- Holds the upper part of five sheet-steel front panels on half of a long machine, and an aluminium cable duct outside them. The panels rise 120 mm above the screw line, and their feet are locked 390 mm below it.
- Datum: x from the machine's middle, y from the back of the panels, z from the screw line.
- Ends: two plates whose facing edges are at x = 41 and 3,779.
- Below: five brackets at x = 387.5 and every 775 mm on, tops at z = -20.
- Behind: the bed beam, 68 mm from the panels.
- M5 screws enter from the front at z = 0. Panels: x = 747.5, 802.5, 1,522.5, 1,577.5, 2,297.5, 2,352.5, 3,072.5 and 3,127.5. Duct: x = 692.5, 2,242.5 and 3,182.5.
- People lean on the panels: 500 N anywhere.
- Panels come off for service, so the threads are used again.
- 80 a year are needed.

A straight member with a row of threads needs no forming. I saw it from S235 box section, 3,738 mm long to fit between the end plates, drill and tap one face, and weld it to plates and brackets.

A 40 x 40 section puts the screw line in its middle, 20 mm above the brackets, and leaves 28 mm to the bed beam. The wall is 5 mm, so an M5 screw has one diameter of thread without inserts or nuts, which could not be reached inside a closed tube.

Leaning is the only real load. It is worst at the panels' top edge, where 500 N levers against the locked feet and puts 500 N x (120 + 390) / 390 = 654 N on the bar. Between two brackets, taken as simple supports, 654 N x 775 / 4 = 127 N m. The section modulus would be (40⁴ - 30⁴) / 12 / 20 = 7,290 mm³ with sharp corners; radii of 10 mm outside and 5 mm inside bring it down to 6,130 mm³, so the stress is 21 N/mm², far below the steel's yield point of 235 N/mm². Thread depth, not strength, sets the wall.

All eleven holes lie on one line, so the bar is drilled in one clamping direction.

The model, in CadQuery:

```python
"""Apron carrier. Runs from one end plate to the other. x and z are the brief's; y is from the tube's middle, 20 mm behind the back of the panels."""

import cadquery as cq


def row(count, pitch, middle=0):
    return [middle + (k - (count - 1) / 2) * pitch for k in range(count)]


PANEL_PITCH, PANELS = 775, 10
PANEL_XS = row(PANELS, PANEL_PITCH)
PANEL_SCREW_DX, STRIP_SCREW_DX = 360, 305
STRIP_SCREW_XS = (PANEL_XS[5] + STRIP_SCREW_DX, PANEL_XS[7] + STRIP_SCREW_DX, PANEL_XS[9] - STRIP_SCREW_DX)
CARRIER_W = 40
CARRIER_WALL = 5
ARM_DX = PANEL_XS[-1] + (PANEL_SCREW_DX + STRIP_SCREW_DX) / 2
ROOT_W = 82


def rounded_bar(plane, width, height, radius, length):
    return plane.rect(width, height).extrude(length).edges("|X").fillet(radius)


def hollow_section(plane, width, height, wall, length):
    outside = rounded_bar(plane, width, height, 2 * wall, length)
    inside = rounded_bar(plane, width - 2 * wall, height - 2 * wall, wall, length)
    return outside.cut(inside)


def apron_screw_xs(side):
    """Where the panels of one half are screwed to their carrier, without the duct's screws and the outermost two, which go into the end plates."""
    return [side * (x + dx) for x in PANEL_XS[5:] for dx in (-PANEL_SCREW_DX, PANEL_SCREW_DX)][1:-1]


carrier = hollow_section(
    cq.Workplane("YZ", origin=(ROOT_W / 2, 0, 0)), CARRIER_W, CARRIER_W, CARRIER_WALL, ARM_DX - ROOT_W
)
carrier = (
    carrier.copyWorkplane(cq.Workplane("XZ", origin=(0, -CARRIER_W / 2, 0)))
    .pushPoints([(x, 0) for x in (*apron_screw_xs(1), *STRIP_SCREW_XS)])
    .hole(5, CARRIER_WALL)
)

result = carrier
```
